We need a cover for a guitar pickup, 10,000 a year. It hides the coil unit and a cavity of 87 x 36 mm in the guitar's top, and the player sees and touches it.

Heights are from the guitar's top, positions from the pickup's centre:
- The coil unit is 81 x 32 mm and reaches 9.1 mm high. The cover must not press on it.
- Six adjusting screws sit on the long centre line at 10 mm pitch. Their 5 mm heads are flush with the cover's face at 11.1 mm, and move 3.1 mm up and 0.8 mm down.
- Two metal tabs lie on the wood, 14.6 mm wide, 0.8 mm thick, 104 mm over their ends.
- Two No. 4 round-head wood screws, 96.8 mm apart, pass through cover and tabs and clamp both.

The width limit is 46 mm. Keep it light; expect sweat and 60 °C.

The cover carries no load but the clamping of two screws, and it should be light, so it is black ABS. At 10,000 a year an injection mould pays.

The face is 1.5 mm thick at 11.1 mm height, which leaves 0.5 mm over the coil unit, so the rim seats on the wood first. The side walls are 1.4 to 1.5 mm, with 1° of draft. Six 5.6 mm holes give each screw head 0.3 mm all round.

Pointed ears reach 119 mm overall and take the wood screws in 3.3 mm holes. Under them, a recess 107 x 16 x 0.8 mm swallows the tabs flush. The ears thin from 3.2 mm to 2.4 mm at their tips, so a flat 7 mm seat stands round each hole. The round head then bears squarely on 2.4 mm of plastic over the tab; a countersink would wedge the ear apart. All holes run along the mould's pull.

The model, in FreeCAD:

```python
"""Cover, lying face down: z = 0 is its outer face, and the guitar's top is at z = 11.1."""

import math

import FreeCAD as App
import Part
from FreeCAD import Vector

MOUNT_SPAN, MOUNT_D = 96.8, 3.3
POLES, PITCH = 6, 10  # 50 mm string spacing
COVER_L, COVER_W, WALL, DRAFT = 119, 41.2, 1.5, 1
COVER_H = 11.1
ROOM_L, ROOM_R = 84.4, 5.5
EAR_TIP_R, EAR_ROOT_R = 9.5, 8
EAR_ROOT_T, EAR_TIP_T, EAR_FILLET, RIM_FLARE = 3.2, 2.4, 0.8, 0.1
EDGE_R, HEAD_HOLE_D, MOUNT_SEAT_D = 2.2, 5.6, 7
RECESS_L, RECESS_W = 107, 16
STEP_L, EJECTOR_X, EJECTOR_Y, EJECTOR_D = 113.4, 45.4, 13, 4.5
STEP_DEPTH, EJECTOR_DEPTH = 0.3, 0.1
PLATE_T = 0.8
RECESS_DEPTH = PLATE_T  # the tabs lie flush in the ears, so the cover's rim seats on the guitar
POLE_XS = [(i - (POLES - 1) / 2) * PITCH for i in range(POLES)]

ear_z = COVER_H - EAR_ROOT_T
apex = COVER_L / 2 + EAR_TIP_R * (2**0.5 - 1)  # the ears' flanks run at 45 degrees
root = apex - COVER_W / 2


def section(corners, inset, z):
    """Closed wire through corner arcs, each given as (x, y, radius, start angle, end angle)."""
    arcs = [
        Part.makeCircle(r - inset, Vector(x, y, z), Vector(0, 0, 1), start, end)
        for x, y, r, start, end in corners
    ]
    edges = []
    for arc, following in zip(arcs, arcs[1:] + arcs[:1]):
        edges += [arc, Part.makeLine(arc.Vertexes[-1].Point, following.Vertexes[0].Point)]
    return Part.Wire(edges)


def drafted(corners, depth):
    """Solid from the rim down to depth, narrowing by the draft."""
    inset = depth * math.tan(math.radians(DRAFT))
    return Part.makeLoft(
        [section(corners, inset, COVER_H - depth), section(corners, 0, COVER_H)], True, True
    )


def rounded_rect(length, width, r):
    x, y = length / 2 - r, width / 2 - r
    return [(x, y, r, 0, 90), (-x, y, r, 90, 180), (-x, -y, r, 180, 270), (x, -y, r, 270, 360)]


def edges_at(shape, z):
    return [e for e in shape.Edges if all(abs(v.Z - z) < 0.01 for v in e.Vertexes)]


def rim_box(length, width, depth):
    """Centred box from the rim down to depth."""
    return Part.makeBox(length, width, depth, Vector(-length / 2, -width / 2, COVER_H - depth))


outline = rounded_rect(ROOM_L + 2 * WALL, COVER_W - 2 * RIM_FLARE, ROOM_R + WALL)
cover = drafted(outline, COVER_H)
cover = cover.makeFillet(EDGE_R, edges_at(cover, 0))
cover = cover.fuse(rim_box(COVER_L, 2 * COVER_W, EAR_ROOT_T)).removeSplitter()
cover = cover.makeFillet(EAR_FILLET, [
    e for e in edges_at(cover, ear_z)
    if abs(e.CenterOfMass.x) < COVER_L / 2 - 1 and abs(e.CenterOfMass.y) < COVER_W - 1
])

tip_x = COVER_L / 2 - EAR_TIP_R
root_x = root - EAR_ROOT_R * math.tan(math.radians(22.5))
root_y = COVER_W / 2 - EAR_ROOT_R
ears = [
    (tip_x, 0, EAR_TIP_R, -45, 45),
    (root_x, root_y, EAR_ROOT_R, 45, 90),
    (-root_x, root_y, EAR_ROOT_R, 90, 135),
    (-tip_x, 0, EAR_TIP_R, 135, 225),
    (-root_x, -root_y, EAR_ROOT_R, 225, 270),
    (root_x, -root_y, EAR_ROOT_R, 270, 315),
]
cover = cover.common(drafted(ears, COVER_H))

# the ears slope to their tips
slope = Part.Face(Part.makePolygon([
    Vector(ROOM_L / 2 + 2 * WALL, -COVER_W, ear_z),
    Vector(COVER_L / 2, -COVER_W, ear_z),
    Vector(COVER_L / 2, -COVER_W, COVER_H - EAR_TIP_T),
    Vector(ROOM_L / 2 + 2 * WALL, -COVER_W, ear_z),
])).extrude(Vector(0, 2 * COVER_W, 0))
cover = cover.cut(slope).cut(slope.mirror(Vector(0, 0, 0), Vector(1, 0, 0)))

room = drafted(rounded_rect(ROOM_L, COVER_W - 2 * WALL, ROOM_R), COVER_H - WALL)
room = room.makeFillet(EDGE_R - WALL, edges_at(room, WALL))
cover = cover.cut(room)

cover = cover.cut(rim_box(RECESS_L, RECESS_W, RECESS_DEPTH))
cover = cover.cut(rim_box(STEP_L, RECESS_W, STEP_DEPTH))
for x in (-EJECTOR_X, EJECTOR_X):
    for y in (-EJECTOR_Y, EJECTOR_Y):
        cover = cover.cut(
            Part.makeCylinder(EJECTOR_D / 2, EJECTOR_DEPTH, Vector(x, y, COVER_H - EJECTOR_DEPTH))
        )
for x in POLE_XS:
    cover = cover.cut(Part.makeCylinder(HEAD_HOLE_D / 2, COVER_H, Vector(x, 0, 0)))

# flat seats for the mounting screws' heads
for x in (-MOUNT_SPAN / 2, MOUNT_SPAN / 2):
    cover = cover.fuse(
        Part.makeCylinder(MOUNT_SEAT_D / 2, EAR_ROOT_T - EAR_TIP_T, Vector(x, 0, ear_z))
    )
    cover = cover.cut(Part.makeCylinder(MOUNT_D / 2, COVER_H, Vector(x, 0, 0)))

result = cover.removeSplitter()
Part.show(result)
```
